One body must hold two of a robot's drives at its elbow. Datum: forearm axis x; the elbow axis J3 crosses at x 0, z −190, along y (mm).

- J3 reducer: pilot Ø133, 16 M6 on Ø146, face y −60. Motor: Ø70, four M6 on Ø90 turned 16°, face y −14.
- J4 reducer: pilot Ø110, twelve M5 on Ø131, face x 230. Motor: Ø50, four M5 on Ø70, face x 176, z −54; its gears run in grease from x 190.
- Hollow shaft: bearing Ø42 at x 181, seal Ø37 at x 175.
- Stop pins: Ø32 × 52, 97 from J3 at −62° and −6°, sunk 16 below y −60; an M8 screw holds each from the far side.
- Covers: rear, x 105, M5 at y ±47, z −46 and 56; side, y −56, M5 at x 197, z −16 and 78.
- Connector shelf: M4 at x 176, y ±20, z 56.
- Cable gland: M20 at (122, −152).
- Leads from the arm: window 48 × 52 in the near side, at x 146, z 42.
- Grease, M6: J3 on the motor's face, 50 from J3 at 106°; J4 on the far side, x 197, z 14 and −54.
- Zero pins, Ø6: 90 from J3 at 128°, face y −60; and y −80, z 0, face x 240.
- Front plate, x 236: M8 for a wire feeder at y ±56, z −74 and y −84, z 74; two more M8 at y ±22, z −108.

Loads: 960 N m; 35 kN on a pin in a crash. 300 yearly.

The body rides at the end of the upper arm, so it should be light, and it has seats facing four ways. A sand casting in A356-T6 gives the hollow shape at 300 a year. The seats are then milled from the near, far, front and rear sides.

A round hub holds the J3 reducer, with the motor behind it on the same axis. A bevelled neck rises to a box round the J4 motor. Inside, one cored room joins them, so the J3 cables run down the neck to the gland.

The wall between motor room and gear chamber is 13 mm thick, from x 176 to 189. The motor's M5 holes are blind and end about 1 mm short of the chamber, so grease can't creep along the screws.

Each stop pin sits in its own boss, merged into the hub. The drive's peak is 960 / 0.097 = 9.9 kN. A crash puts 35 kN on the pin, 10 mm out from the face y −60, so 26 mm beyond its sunk shank and 52 mm from the shank's middle. The shank bears on 50 mm of its length, so the socket's wall takes up to 35,000 / (32 × 50) + 6 × 35,000 × 52 / (32 × 50²) = 158 MPa. As cast, A356 yields at about 85 MPa; the T6 temper brings that to 165 or more, so the casting must have it. A web ties the lower boss to the neck. The open rear lets the J4 motor and the shelf go in last.

The model, in CadQuery:

```python
"""Elbow housing."""

import math
import cadquery as cq

ELBOW_OFFSET = 190  # J3 to the forearm's axis
J3_AT = (0, -ELBOW_OFFSET)
STOCK = 3  # left on cast faces that are machined
DRAFT = 1.5
LEAD_IN = 0.5
BEARING_GRIP = 0.02  # off a bearing's seat, N7
PITCH = {3: 0.5, 4: 0.7, 5: 0.8, 6: 1, 8: 1.25, 10: 1.5, 12: 1.75, 20: 1.5, 32: 1.5, 40: 1.5}
TAP_DRILL = {3: 2.5, 4: 3.3, 5: 4.2, 6: 5, 8: 6.8, 10: 8.5, 12: 10.2, 20: 18.5}
CLEAR = {3: 3.4, 4: 4.5, 5: 5.5, 6: 6.6, 8: 9, 10: 11, 12: 13.5}
COUNTERBORE = {3: 6.5, 4: 8, 5: 10, 6: 11, 8: 15, 10: 17.5, 12: 20}
J3_MOTOR_PILOT, J3_MOTOR_CIRCLE = 70, 90  # AC servo motor 1 kW, 80 flange
J4_MOTOR_PILOT, J4_MOTOR_CIRCLE = 50, 70  # AC servo motor 400 W, 60 flange
REDUCER_OUTSIDE, REDUCER_CIRCLE, REDUCER_PILOT, REDUCER_REAR, REDUCER_MOTOR_Z = 159, 146, 133, 25, -46
J4_MODULE, J4_PINION_TEETH, J4_GEAR_TEETH = 1.5, 24, 48
J4_BEARING = (30, 42, 7)
J3_ZERO_R, J3_ZERO_ANGLE = 90, 128  # a gauge pin of 6 passes through the arm's ear into the elbow's
HUB_R, HUB_FACE, HUB_BACK, J3_MOTOR_TURN = 95, -60, 22, 16
J3_STOP_R, J3_STOP_SHANK, J3_STOP_SOCKET, J3_STOP_ROOT = 97, 32, 52, 16
J3_STOP_ANGLES, J3_STOP_BOSS = (-62, -6), 30  # the pins that end the way down and the way up
J3_STOP_SEAT = HUB_BACK - STOCK  # under the screw that holds each from the far side
ELBOW_REAR, ELBOW_FRONT, ELBOW_HALF, ELBOW_TOP, KEEL_HALF = 105, 240, 56, 92, 48
NOSE_X, NOSE_RING, NOSE_STEP = 214, 172, 4  # back of the pear-shaped front plate, and the round seat that stands out of its face
J4_MOTOR_X = 176
J4_FLOOR_X = 189
J4_GEAR_X = 190
J4_FLANGE_X = 230
GUIDE_SEAL_X, ANVIL_WAY = J4_GEAR_X - 15, 35  # an anvil sleeve backs the bearing's inner ring through the seal's shoulder while the guide tube is pressed in
REAR_SCREWS = [(s * 47, z) for s in (-1, 1) for z in (-46, 56)]  # y, z
SIDE_SCREWS = [(x, z) for x in (70, 197) for z in (-16, 78)]
CONDUIT_ENTRY = (146, 42)
GLAND_AT = (122, -152)
SHELF_Z = 29
SHELF_STEM = 26
SHELF_TOP = 66
SHELF_SCREW_Z = 56
J4_ZERO = (-80, 0)
GUIDE_SEAL = (30, 37, 4)


def polar(r, angle, at=(0, 0)):
    return (at[0] + r * math.cos(math.radians(angle)), at[1] + r * math.sin(math.radians(angle)))


def circle_of(d, count, start=0, at=(0, 0)):
    return [polar(d / 2, start + k * 360 / count, at) for k in range(count)]


def outline(points, radius=0):
    """A polygon; a point's third number, or else radius, rounds its corner."""
    sketch = cq.Sketch().face(cq.Wire.makePolygon([cq.Vector(p[0], p[1], 0) for p in points], close=True))
    for p in points:
        if r := (p[2] if len(p) > 2 else radius):
            corner = cq.selectors.NearestToPointSelector((p[0], p[1], 0))
            sketch = sketch.reset().vertices(corner).fillet(r).reset()
    return sketch


def disc(r, at=(0, 0)):
    return cq.Sketch().push([at]).circle(r).reset()


def oblong(at, w, h, r, angle=0):
    sketch = cq.Sketch().push([at])
    if r >= h / 2:
        return sketch.slot(w - h, h, angle=angle).reset()
    sketch = sketch.rect(w, h, angle=angle).reset()
    return sketch.vertices().fillet(r).reset() if r else sketch


def tangents(a, ra, b, rb):
    """Where the two outer tangents touch circles a and b: left a, left b, right b, right a."""
    way, spread = math.degrees(math.atan2(b[1] - a[1], b[0] - a[0])), math.degrees(math.acos((ra - rb) / math.dist(a, b)))
    return polar(ra, way + spread, a), polar(rb, way + spread, b), polar(rb, way - spread, b), polar(ra, way - spread, a), way


def teardrop(a, ra, b, rb):
    la, lb, rb_, ra_, way = tangents(a, ra, b, rb)
    return (
        cq.Sketch()
        .segment(la, lb)
        .arc(lb, polar(rb, way, b), rb_)
        .segment(rb_, ra_)
        .arc(ra_, polar(ra, way + 180, a), la)
        .assemble()
        .reset()
    )


def side(y):
    """The plane at y whose sketch has x to the right and z up; it faces -y."""
    return cq.Plane((0, y, 0), (1, 0, 0), (0, -1, 0))


def drafted(sketch, plane, up, down=0, draft=DRAFT, edge=0):
    """A sketch in the parting plane, drawn both ways with draft; edge rounds the upper rim."""
    def half(height, way, radius):
        one = cq.Workplane("XY").placeSketch(sketch).extrude(height, taper=draft)
        if radius:
            one = one.faces("|Z").filter(lambda f: abs(f.Center().z) > height / 2).edges().fillet(radius)
        return one if one.val().Center().z * way > 0 else one.mirror("XY")

    body = half(up, 1, edge)
    if down:
        body = body.union(half(down, -1, 0))
    return cq.Workplane(obj=body.val().moved(plane.location))


def prism(sketch, plane, low, high):
    return cq.Workplane(plane).workplane(offset=low).placeSketch(sketch).extrude(high - low)


def spun(points, plane=cq.Plane.named("XY")):
    """A section of (radius, height[, corner radius]) turned about the plane's normal."""
    section = cq.Plane(plane.origin, plane.xDir, -plane.yDir)
    return cq.Workplane(section).placeSketch(outline(points)).revolve(360, (0, 0, 0), (0, 1, 0))


# What each feature takes away, in its set-up's plane


def facing(box, z, top):
    """box: x0, y0, x1, y1, open all round"""
    x0, y0, x1, y1 = box
    return prism(oblong(((x0 + x1) / 2, (y0 + y1) / 2), x1 - x0, y1 - y0, 0), "XY", z, top + 0.5)


def pocket(at, w, h, r, z, top, angle=0):
    return prism(oblong(at, w, h, r, angle), "XY", z, top + 0.5)


def spigot(d, outer, z, top, at=(0, 0), lead=LEAD_IN):
    """Cleared from d out to outer."""
    r, clear = d / 2, top + 0.5
    wall = [(r - lead, clear), (r - lead, top), (r, top - lead)] if lead else [(r, clear)]
    return spun([*wall, (r, z), (outer / 2, z), (outer / 2, clear)]).translate((at[0], at[1], 0))


def bore(d, z, top, at=(0, 0), lead=LEAD_IN):
    r, clear = d / 2, top + 0.5
    wall = [(r, top - lead), (r + lead, top), (r + lead, clear)] if lead else [(r, clear)]
    return spun([(0, z), (r, z), *wall, (0, clear)]).translate((at[0], at[1], 0))


CONE = math.tan(math.radians(20))  # a carbide drill's point


def holes(points, section):
    hole = spun(section).val()
    return cq.Workplane("XY").pushPoints(points).eachpoint(lambda loc: hole.moved(loc))


def drilled(points, d, z, top, flat=False):
    """Full diameter down to z."""
    r, clear = d / 2, top + 0.5
    return holes(points, [(0, z - r * CONE * (not flat)), (r, z), (r, clear), (0, clear)])


def stepped(points, r, core, floor, top, depth):
    """Radius r down to depth, and the drill's core below it."""
    clear = top + 0.5
    return holes(points, [(0, floor - core * CONE), (core, floor), (core, top - depth), (r, top - depth), (r, clear), (0, clear)])


def tapped(points, m, top, depth, through=0):
    """through: length of a through hole"""
    if through:
        return drilled(points, m, top - through - 0.5, top, True)
    return stepped(points, m / 2, TAP_DRILL[m] / 2, top - depth - 2 * PITCH[m] - 0.5, top, depth)


def reamed(points, d, top, depth, spare=1.5):
    """spare: drilled beyond the reamer"""
    return stepped(points, d / 2, d / 2 - 0.1, top - depth - spare, top, depth)


def sunk(points, m, top, seat, under):
    """Counterbored clearance holes."""
    return [drilled(points, COUNTERBORE[m], seat, top, True), drilled(points, CLEAR[m], under - 1, seat)]


NEAR, FAR = cq.Plane.named("XZ"), cq.Plane((0, 0, 0), (1, 0, 0), (0, 1, 0))  # NEAR: x, z, heights -y; FAR: x, -z, heights y
AHEAD, BEHIND = cq.Plane.named("YZ"), cq.Plane((0, 0, 0), (0, 1, 0), (-1, 0, 0))  # AHEAD: y, z, heights x; BEHIND: y, -z, heights -x


def over(points):
    """The same places, seen from the opposite set-up."""
    return [(a, -b) for a, b in points]


J4_MOTOR_AT = (0, -J4_MODULE * (J4_GEAR_TEETH + J4_PINION_TEETH) / 2)  # y, z
J3_MOTOR_Y = HUB_FACE - REDUCER_MOTOR_Z
J3_CASE_SCREWS = circle_of(REDUCER_CIRCLE, 16, 11.25, J3_AT)
J3_GREASE = [polar(50, J3_MOTOR_TURN + 90, J3_AT)]
J3_STOP_PINS = [polar(J3_STOP_R, angle, J3_AT) for angle in J3_STOP_ANGLES]
J4_CASE_SCREWS = circle_of(131, 12, 15)
NOSE_HOLES = [(-56, -74), (56, -74), (-84, 74)]  # M8, for a wire feeder
J4_GREASE, J4_GREASE_Y = [(197, 14), (197, J4_MOTOR_AT[1])], ELBOW_HALF - 2  # x, z of the inlet and the outlet on the far side
SHELF_SCREWS = [(s * 20, SHELF_SCREW_Z) for s in (-1, 1)]


def motor_screws(circle, at=(0, 0), turn=0):
    return circle_of(circle, 4, 45 + turn, at)


def elbow_outside():
    middle, front, rear, lean = side(0), ELBOW_FRONT + STOCK, ELBOW_REAR - STOCK, 0.7
    keel = [(10, -271), (146, -232), (NOSE_X + 10, -106), (NOSE_X + 10, -40), (rear - 1.5, -40), (rear - 1.5, -130), (10, -130)]
    waist = [(x + (lean if k in (0, 4, 5, 6) else -lean), z + (lean if k < 3 else -lean)) for k, (x, z) in enumerate(keel)]
    flank_ = [(14, -240), (120, -213), (NOSE_X - 16, -86), (NOSE_X - 16, -44), (rear, -44), (rear, -131.5), (14, -131.5)]
    nose = outline([(0, ELBOW_TOP + 3, 0), (-84, 90, 10), (-98, 74, 10), (-98, -4, 10), (-80, -48, 40), (-32, -122, 14), (0, -123.5, 0), (32, -122, 14), (80, -48, 40), (83, 0, 0), (80, 50, 40), (46, 93, 24)])
    sections = [
        cq.Wire.makePolygon([cq.Vector(x, y, z) for x, z in points], close=True)
        for y, points in ((-KEEL_HALF, flank_), (-25, waist), (0, keel), (25, waist), (KEEL_HALF, flank_))
    ]

    part = drafted(disc(HUB_R, J3_AT), middle, STOCK - HUB_FACE, HUB_BACK)
    part = part.union(cq.Workplane(obj=cq.Solid.makeLoft(sections, True)))
    part = part.cut(drafted(oblong((0, -ELBOW_OFFSET), 110, 190, 5), side(HUB_BACK + 40), 40))  # room for the J3 motor
    part = part.union(drafted(outline([(rear - 2, -64, 3), (NOSE_X + 8, -64, 0), (NOSE_X + 8, ELBOW_TOP + 1, 0), (rear - 2, ELBOW_TOP + 1, 3)]), middle, ELBOW_HALF + STOCK, ELBOW_HALF))
    part = part.union(
        prism(nose, AHEAD, NOSE_X - 3, front + 3)
        .intersect(drafted(oblong(((NOSE_X + front) / 2, 0), front - NOSE_X + 3, 300, 0), middle, 110, 110, 1.1))
    )
    skirt = outline([(ELBOW_HALF - 1, -58), (KEEL_HALF - 2, -96), (2 - KEEL_HALF, -96), (1 - ELBOW_HALF, -58)])
    part = part.union(
        prism(skirt, AHEAD, rear - 3, NOSE_X + 8)
        .intersect(drafted(oblong((rear + 78.2, -70), 160, 80, 0), middle, 60, 60))
    )  # the box slopes into the neck, and carries the rear cover's rim
    for angle, pin in zip(J3_STOP_ANGLES, J3_STOP_PINS):
        part = part.union(drafted(teardrop(polar(68, angle, J3_AT), J3_STOP_BOSS + 12, pin, J3_STOP_BOSS), middle, STOCK - HUB_FACE - 0.5, HUB_BACK - 0.5, 5, 2))
    part = part.union(drafted(outline([(50, -245), (140, -228), (60, -301)], 4), middle, 14, 14, edge=3))  # the web from the keel to the lower pin's boss
    part = part.union(drafted(outline([(148, -99), (189, -99), (131, -184)], 4), side(4 - KEEL_HALF), 8, edge=2))  # the rib on the neck's flank
    part = part.union(drafted(oblong(polar(J3_ZERO_R + 3, J3_ZERO_ANGLE, J3_AT), 20, 18, 4, J3_ZERO_ANGLE), middle, STOCK - HUB_FACE - 0.5))  # the ear for the J3 zero pin
    return part


def elbow_rooms():
    """The J4 motor's room with the way down to the J3 motor and the gear case, the J3 bore, and the stop pins' sockets."""
    wall = J4_MOTOR_X - STOCK
    room = (
        prism(oblong((0, -8), 84, 184, 10), AHEAD, ELBOW_REAR - 35, wall)
        .union(prism(outline([(116, -92, 0), (203, -92, 4), (147, -172, 8), (80, -172, 8), (70, -141, 4), (116, -141, 6)]), NEAR, -37, 37))  # it ends above the stop pin's socket
        .union(prism(disc(J4_MOTOR_PILOT / 2 - STOCK, J4_MOTOR_AT), AHEAD, wall - 5, 207))
        .union(prism(oblong(CONDUIT_ENTRY, 48, 52, 14), NEAR, 30, ELBOW_HALF + 25))
        .union(spun([(0, wall - 5), (14, wall - 5), (14, J4_FLOOR_X + STOCK), (38, J4_FLOOR_X + STOCK, 3), (38, 208), (45, 208), (45, 220), (52, 220), (52, ELBOW_FRONT + 30), (0, ELBOW_FRONT + 30)], AHEAD))
    )
    r, seat = REDUCER_PILOT / 2 - STOCK, -HUB_FACE - REDUCER_REAR + STOCK
    j3_bore = spun([(0, 90), (r - 1, 90), (r, -HUB_FACE), (r, seat, 3), (32, seat), (32, -J3_MOTOR_Y - STOCK), (63, -J3_MOTOR_Y - STOCK, 3), (64, 0), (62, -70), (0, -70)], cq.Plane((0, 0, -ELBOW_OFFSET), (1, 0, 0), (0, -1, 0)))
    r, floor = J3_STOP_SHANK / 2 - STOCK, STOCK - HUB_FACE - J3_STOP_ROOT - J3_STOP_SOCKET
    sockets = [spun([(0, floor), (r, floor, 2), (r, 85), (0, 85)], NEAR).translate((x, 0, z)) for x, z in J3_STOP_PINS]
    return [room, j3_bore, *sockets]


def elbow_cuts():
    far_j3, pinion, zero = over([J3_AT])[0], over([J4_MOTOR_AT])[0], polar(J3_ZERO_R, J3_ZERO_ANGLE, J3_AT)
    plate = ELBOW_FRONT - NOSE_STEP

    def rear_face(s, top):
        return pocket((ELBOW_REAR - 10, -9 * s), 226, 20, 10, -0.5, top, 90)
    return {
        "near": (NEAR, [
            spigot(REDUCER_PILOT - 14, REDUCER_OUTSIDE + 6, -HUB_FACE, 14 - HUB_FACE, J3_AT, 0), bore(REDUCER_PILOT, -HUB_FACE - REDUCER_REAR, -HUB_FACE, J3_AT, 1),
            bore(REDUCER_PILOT - 4, -HUB_FACE - REDUCER_REAR, STOCK - HUB_FACE - REDUCER_REAR, J3_AT, 0), bore(J3_MOTOR_PILOT, -J3_MOTOR_Y - 4, -HUB_FACE - REDUCER_REAR, J3_AT),
            tapped(J3_CASE_SCREWS, 6, -HUB_FACE, 14),
            *[bore(d, -HUB_FACE, STOCK - HUB_FACE, p, 0) for d, p in ((52, J3_STOP_PINS[0]), (52, J3_STOP_PINS[1]), (34, zero))],
            *[bore(J3_STOP_SHANK, -HUB_FACE - J3_STOP_ROOT - J3_STOP_SOCKET, -HUB_FACE, p) for p in J3_STOP_PINS], reamed([zero], 6, -HUB_FACE, 10),
            pocket((151, 15), 122, 180, 6, ELBOW_HALF, ELBOW_HALF + STOCK), rear_face(1, ELBOW_HALF + STOCK), tapped(SIDE_SCREWS[2:], 5, ELBOW_HALF, 11)]),
        "far": (FAR, [
            bore(120, J3_MOTOR_Y, J3_MOTOR_Y + STOCK, far_j3, 0), rear_face(-1, ELBOW_HALF),
            tapped(over(motor_screws(J3_MOTOR_CIRCLE, J3_AT, J3_MOTOR_TURN)), 6, J3_MOTOR_Y, 14), tapped(over(J3_GREASE), 6, J3_MOTOR_Y, 0, -REDUCER_MOTOR_Z - REDUCER_REAR),
            *sunk(over(J3_STOP_PINS), 8, KEEL_HALF, J3_STOP_SEAT, HUB_FACE + J3_STOP_ROOT + J3_STOP_SOCKET),
            drilled(over([GLAND_AT]), 30, KEEL_HALF - 1.5, KEEL_HALF, True), tapped(over([GLAND_AT]), 20, KEEL_HALF - 1.5, 0, 12),
            drilled(over(J4_GREASE), 12, J4_GREASE_Y, ELBOW_HALF, True), drilled(over(J4_GREASE), TAP_DRILL[6], 20, J4_GREASE_Y), tapped(over(J4_GREASE), 6, J4_GREASE_Y, 10)]),
        "front": (AHEAD, [
            facing((-102, -128, 88, 100), ELBOW_FRONT, ELBOW_FRONT + STOCK + 2), spigot(NOSE_RING, 264, plate, ELBOW_FRONT), bore(143, J4_FLANGE_X, ELBOW_FRONT),
            bore(110, 217, J4_FLANGE_X), bore(96, 205, 217, lead=0), bore(82, J4_FLOOR_X, 205, lead=0),
            bore(J4_BEARING[1] - BEARING_GRIP, J4_GEAR_X - 9, J4_FLOOR_X),
            bore(ANVIL_WAY, J4_MOTOR_X - 4, J4_GEAR_X - 9, lead=0), reamed([J4_ZERO], 6, ELBOW_FRONT, 10),
            tapped(J4_CASE_SCREWS, 5, J4_FLANGE_X, 9.5), tapped([(s * 22, -108) for s in (-1, 1)], 8, plate, 10), tapped(NOSE_HOLES, 8, plate, 0, plate - NOSE_X + 1)]),
        "rear": (BEHIND, [
            *[pocket(at, w, h, 5, -J4_MOTOR_X, STOCK - J4_MOTOR_X) for at, w, h in ((pinion, 61.5, 61.5), ((0, -(SHELF_Z + SHELF_TOP) / 2 - 2), 2 * SHELF_STEM + 4, SHELF_TOP - SHELF_Z + 10))],
            bore(J4_MOTOR_PILOT, -210, -J4_MOTOR_X, pinion), bore(J4_MOTOR_PILOT - 4, -210, -207, pinion, 0), tapped(over(motor_screws(J4_MOTOR_CIRCLE, J4_MOTOR_AT)), 5, -J4_MOTOR_X, 9),
            bore(GUIDE_SEAL[1], -GUIDE_SEAL_X - GUIDE_SEAL[2], STOCK - J4_MOTOR_X), tapped(over(SHELF_SCREWS), 4, -J4_MOTOR_X, 8), tapped(over(REAR_SCREWS), 5, -ELBOW_REAR, 11)])}


def machine(part, setups):
    """Takes the features of each set-up off the part."""
    for plane, features in setups.values():
        tools = [tool.moved(plane.location) for feature in features for tool in feature.vals()]
        part = part.cut(cq.Workplane("XY").newObject(tools), clean=False)
    return part


part = elbow_outside()
for room in elbow_rooms():
    part = part.cut(room)

result = machine(part, elbow_cuts())
```
